Design the pressure body of a stack-mounted flow control valve; 3,000 a year. Datum: plain face z=0, midway between P and T; x toward P, y toward the adjuster.

- ISO 4401-03 faces 40 mm apart. M5 bolts at (±15.5,21.5), (±16.25,-19). Ports: P (10.4,0), T (-10.4,0), A (0,8.8), B (0,-8.7), with 8.8x1.9 O-rings at z=40. A 4 mm pin hole at (16.25,-11.5) in the plain face.
- Only P is metered, from z=40 to z=0, by a cartridge on x=0, z=18. Its 19.95 mm sleeve seats through an O-ring at y=24 and takes inlet oil at y=36.5 to 40.5. Its 13.85 mm spout delivers inward; the throttle reaches y=19.7. A 19.5x2 O-ring seals the sleeve beyond the inlet.
- The M22x1.5 housing seats at y=64.5, nose 12 long, O-ring 19.3x2.2.
- An M8x1 plug with a 14.5 mm head can close one drilling.
- A 58x20 mm nameplate goes on the P side, held by two 2x4 mm grooved drive studs at y=±26, z=14.5.

Oil: 35 L/min, 16 MPa, proof 24. Stations 55 mm apart.

Grey iron GJL-300, sand cast, suits a thick pressure block at this volume. The pattern parts on x = 0, with 3° draft and 2.5 mm stock on the machined faces. No cores are needed, because every passage is made of straight drillings, and the grooves are milled from inside the main bore.

P is drilled blind from both faces, leaving 3.9 mm between the drill points. A 6.5 mm gallery from the far end, at x = 6.4, z = 31.3, takes inlet oil to a 25 mm groove round the sleeve. The plug closes it, 3.1 mm clear of the bolt hole. Metered oil collects in a 14 mm chamber and returns to P by a drilling slanted at 14°.

A and B have to pass the gallery, so each bends: 6 mm at 32° from one face, 6.5 mm at 10° from the other. A tab on the casting covers the gallery's end.

O-ring seats 1.4 deep squeeze the 1.9 cord by 26%. The 47 mm width leaves room between stations.

CAD program (CadQuery, mm):

```python
"""Body."""

from math import cos, radians, sin, tan
import cadquery as cq

HEIGHT = 40
BOLTS, BOLT_D = [(15.5, 21.5), (-15.5, 21.5), (-16.25, -19), (16.25, -19)], 5.5
PORTS = PORT_P, PORT_A, PORT_T, PORT_B = (10.4, 0), (0, 8.8), (-10.4, 0), (0, -8.7)
PORT_D, MOUTH_DEPTH = 7.2, 3
SEAT_D, SEAT_DEPTH = 12.4, 1.4
LOCATOR, LOCATOR_D, LOCATOR_DEPTH = (16.25, -11.5), 4, 5  # in the plain face, for the next valve's pin
WIDTH, END_Y, STEP_Y = 47, -32, 35
SNOUT_W, SNOUT_TOP, SNOUT_Y = 42.5, 35, 63.5
BOSS_D, BOSS_Y = 33, 64.5
AXIS_Z = 18
SAND_DRAFT, CAST_STOCK, LONG_EDGE_R, EDGE_R = 3, 2.5, 5, 2
TAB_LEFT, TAB_RIGHT, TAB_Y, TAB_R, TAB_ROOT_R = -2.5, 15, 44.5, 5, 1.5
TRIM_AT, TRIM_R, TRIM_ANGLE, TRIM_L, TRIM_Z = cq.Vector(-0.7, 39.5, 0), 2, 15, 14, 35.5  # the tab's slant is milled
TRIM_WAY = cq.Vector(cos(radians(TRIM_ANGLE)), sin(radians(TRIM_ANGLE)), 0)
TRIM_START = TRIM_AT - cq.Vector(TRIM_R, 0, 0)
TRIM_BEND = TRIM_AT + cq.Vector(-TRIM_WAY.y, TRIM_WAY.x, 0) * TRIM_R
TRIM_END = TRIM_BEND + TRIM_WAY * TRIM_L
MARK_W, MARK_X, MARK_DEPTH = 7.5, -20, 12  # notch on the T side
RECESS_W, RECESS_DEPTH = 18, 3.8
PLUG_X, PLUG_Y, PLUG_Z = 6.4, END_Y + RECESS_DEPTH, 31.3
INLET_DEPTH, OUTLET_DEPTH = 11.5, 22
GALLERY_D, GALLERY_Y = 6.5, 37.5  # inlet gallery, in line with the plug
SLANT, SLANT_END, SLANT_L = 14, cq.Vector(9.2, 0, AXIS_Z), 27  # outlet drilling, from the outlet chamber to P
SLANT_WAY = cq.Vector(sin(radians(SLANT)), -cos(radians(SLANT)), 0)
SHORT_D, SHORT_LEAN, LONG_D, LONG_LEAN, KNEE_PAST = 6, 32, 6.5, 10, 1.3  # A and B bend round both, drilled from each face
SHORT_WAY = cq.Vector(-sin(radians(SHORT_LEAN)), 0, -cos(radians(SHORT_LEAN)))
LONG_WAY = cq.Vector(-sin(radians(LONG_LEAN)), 0, cos(radians(LONG_LEAN)))
SHORT_L, LONG_L = [(HEIGHT - SEAT_DEPTH) * sin(radians(lean)) / sin(radians(SHORT_LEAN + LONG_LEAN)) + KNEE_PAST
                   for lean in (LONG_LEAN, SHORT_LEAN)]
BORE_D, SHOULDER_Y, OUTLET_D, OUTLET_Y = 20, 24, 14, 16  # the bore holds inlet oil right down to its shoulder
RING_D, RING_Y, RING_W = 25, 33, 7  # inlet groove round the sleeve
LOBE_D, LOBE_X, LOBE_Z = 18, 2.4, 23  # opens that groove into the gallery
BORE_SEAL_Y, BORE_SEAL_D, BORE_SEAL_W = 42.3, 23.1, 2.7  # O-ring groove between inlet and spring chamber
MAIN_M, MAIN_PITCH, MAIN_TAP, MAIN_DRILL, MAIN_SEAL_D, MAIN_SEAL_L = 22, 1.5, 14, 16.5, 23.2, 2.8
PLUG_M, PLUG_PITCH, PLUG_TAP, PLUG_DRILL, PLUG_SEAL_D, PLUG_SEAL_L = 8, 1, 14.5, 16.5, 11, 2.2
MAIN_LEAD_D, PLUG_LEAD_D = 24, 11.7  # straight recesses with a lead-in, where ISO 6149-1 has a taper
EDGE = 0.3
PLATE_Z = 14.5
RIVET_YS = (-26, 26)
RIVET_HOLE = 2
RIVET_DEPTH = 4.2


def slope(length, angle):
    return length * tan(radians(angle))


def drill(part, at, along, d, depth, point=180):
    """Cuts a hole that ends in the drill's point."""
    corners = [(0, 0), (d / 2, 0), (d / 2, depth), (0, depth + slope(d / 2, 90 - point / 2))]
    hole = (
        cq.Workplane("XZ")
        .polyline(list(dict.fromkeys(corners)))
        .close()
        .revolve(360, (0, 0, 0), (0, 1, 0))
    )
    return part.cut(hole.val().moved(cq.Location(cq.Plane(at, normal=along))))


def drafted_outline(width, low, high):
    """An outline that narrows to both sides of the casting's parting."""
    half, drop = width / 2, slope(width / 2, SAND_DRAFT)
    return [(0, low), (half, low + drop), (half, high - drop),
            (0, high), (-half, high - drop), (-half, low + drop)]


def make_casting():
    """The body as cast, with stock on both faces and both ends.

    Not for the pattern as it stands: the boss's end and the tab's top, both machined off, are drawn
    without draft, and the tab has only 1.25 of stock.
    """
    block = (
        cq.Workplane("XZ", origin=(0, STEP_Y, 0))
        .polyline(drafted_outline(WIDTH, -CAST_STOCK, HEIGHT + CAST_STOCK))
        .close()
        .extrude(STEP_Y - END_Y + CAST_STOCK)
        .edges("|Y").edges("<X or >X").fillet(LONG_EDGE_R)
    )
    plan = (
        cq.Workplane("XY", origin=(0, 0, -HEIGHT))
        .polyline(drafted_outline(WIDTH, END_Y - CAST_STOCK, STEP_Y))
        .close()
        .extrude(3 * HEIGHT)
        .edges("|Z").edges("<X or >X").edges("<Y").fillet(2 * EDGE_R)
        .edges("|Z").edges("<X or >X").edges(">Y").fillet(EDGE_R)
    )
    # Snout and boss round the main bore
    snout_h = SNOUT_TOP + CAST_STOCK + EDGE
    snout = (
        cq.Workplane("YZ", origin=(0, SNOUT_Y / 2, SNOUT_TOP - snout_h / 2))
        .placeSketch(cq.Sketch().rect(SNOUT_Y, snout_h).vertices().fillet(2 * EDGE_R))
        .extrude(SNOUT_W / 2, taper=SAND_DRAFT)
        .faces(">X").edges().fillet(EDGE_R)
        .mirror("YZ", union=True)
    )
    tip = BOSS_Y + CAST_STOCK
    boss = cq.Workplane("XZ", origin=(0, tip, AXIS_Z)).circle(BOSS_D / 2).extrude(tip - STEP_Y)
    # Tab over the gallery's end
    tab = (
        cq.Workplane("XY", origin=(0, 0, HEIGHT / 2))
        .polyline([
            (TAB_LEFT, TAB_Y / 2),
            (TAB_RIGHT, TAB_Y / 2),
            (TAB_RIGHT, TAB_Y - slope(TAB_RIGHT, SAND_DRAFT)),
            (0, TAB_Y),
            (TAB_LEFT, TAB_Y + slope(TAB_LEFT, SAND_DRAFT)),
        ])
        .close()
        .extrude((HEIGHT + CAST_STOCK) / 2)
        .faces("<X").edges("|Z").edges(">Y").fillet(EDGE_R)
        .faces(">X").edges("|Z").edges(">Y").fillet(TAB_R)
    )
    # Notch on the T side
    notch = (
        cq.Workplane("YZ", origin=(-WIDTH / 2, 0, HEIGHT))
        .placeSketch(cq.Sketch().rect(MARK_W, 2 * MARK_DEPTH).vertices().fillet(EDGE_R))
        .extrude(WIDTH / 2 + MARK_X, taper=SAND_DRAFT)
    )
    return block.intersect(plan).union(snout).union(boss).union(tab).cut(notch)


up, down, inward, forward = (0, 0, 1), (0, 0, -1), (0, -1, 0), (0, 1, 0)
machined = (
    cq.Workplane("XY")
    .box(2 * WIDTH, BOSS_Y - END_Y, HEIGHT, centered=(True, False, False))
    .translate((0, END_Y, 0))
)
tab_roots = [
    cq.selectors.NearestToPointSelector((x, STEP_Y, (SNOUT_TOP + HEIGHT) / 2))
    for x in (TAB_LEFT, TAB_RIGHT)
]
body = (
    make_casting()
    .intersect(machined)
    .edges("|Z").edges(tab_roots[0] + tab_roots[1]).fillet(TAB_ROOT_R)
)
trim = (
    cq.Workplane("XY", origin=(0, 0, TRIM_Z))
    .moveTo(TRIM_START.x, TRIM_START.y)
    .radiusArc((TRIM_BEND.x, TRIM_BEND.y), TRIM_R)
    .lineTo(TRIM_END.x, TRIM_END.y)
    .lineTo(TRIM_START.x, TRIM_END.y)
    .close()
    .extrude(HEIGHT)
)
body = body.cut(trim)

# Bolt holes, O-ring seats and ports
body = (
    body.faces(">Z").workplane(origin=(0, 0, HEIGHT))
    .pushPoints(BOLTS).hole(BOLT_D)
    .pushPoints(PORTS).hole(SEAT_D, SEAT_DEPTH)
)
for port in (PORT_A, PORT_B):
    body = drill(body, (*port, HEIGHT), down, PORT_D, MOUTH_DEPTH, 140)
    body = drill(body, cq.Vector(*port, HEIGHT - SEAT_DEPTH) + SHORT_WAY * SHORT_L, SHORT_WAY * -1, SHORT_D, HEIGHT)
    body = drill(body, cq.Vector(*port, 0) + LONG_WAY * LONG_L, LONG_WAY * -1, LONG_D, HEIGHT)
body = drill(body, (*LOCATOR, 0), up, LOCATOR_D, LOCATOR_DEPTH, 140)
body = drill(body, (*PORT_T, 0), up, PORT_D, HEIGHT)
body = drill(body, (*PORT_P, HEIGHT), down, PORT_D, INLET_DEPTH, 140)
body = drill(body, (*PORT_P, 0), up, PORT_D, OUTLET_DEPTH, 140)

# Plug recess, plug port and inlet gallery
recess = (
    cq.Workplane("XZ", origin=(PLUG_X, PLUG_Y, PLUG_Z + RECESS_W / 2))
    .slot2D(2 * RECESS_W, RECESS_W, 90)
    .extrude(RECESS_DEPTH)
)
body = body.cut(recess)
plug = (PLUG_X, PLUG_Y, PLUG_Z)
body = drill(body, plug, forward, PLUG_LEAD_D, 0, 60)
body = drill(body, plug, forward, PLUG_SEAL_D, PLUG_SEAL_L)
body = drill(body, plug, forward, PLUG_M, PLUG_TAP)
body = drill(body, plug, forward, PLUG_M - PLUG_PITCH, PLUG_DRILL, 140)
body = drill(body, plug, forward, GALLERY_D, GALLERY_Y - PLUG_Y, 140)

# Main bore, its grooves and the outlet drilling
body = drill(body, (0, BOSS_Y, AXIS_Z), inward, MAIN_LEAD_D, 0, 60)
for d, depth in ((MAIN_SEAL_D, MAIN_SEAL_L), (MAIN_M, MAIN_TAP), (MAIN_M - MAIN_PITCH, MAIN_DRILL),
                 (BORE_D, BOSS_Y - SHOULDER_Y), (OUTLET_D, BOSS_Y - OUTLET_Y)):
    body = drill(body, (0, BOSS_Y, AXIS_Z), inward, d, depth)
body = drill(body, (0, RING_Y, AXIS_Z), forward, RING_D, RING_W)
body = drill(body, (LOBE_X, RING_Y, LOBE_Z), forward, LOBE_D, RING_W)
body = drill(body, (0, BORE_SEAL_Y, AXIS_Z), forward, BORE_SEAL_D, BORE_SEAL_W)
body = drill(body, SLANT_END - SLANT_WAY * SLANT_L, SLANT_WAY, GALLERY_D, SLANT_L, 140)
for y in RIVET_YS:
    body = drill(body, (WIDTH / 2, y, PLATE_Z), (-1, 0, 0), RIVET_HOLE, RIVET_DEPTH, 118)

result = body
```
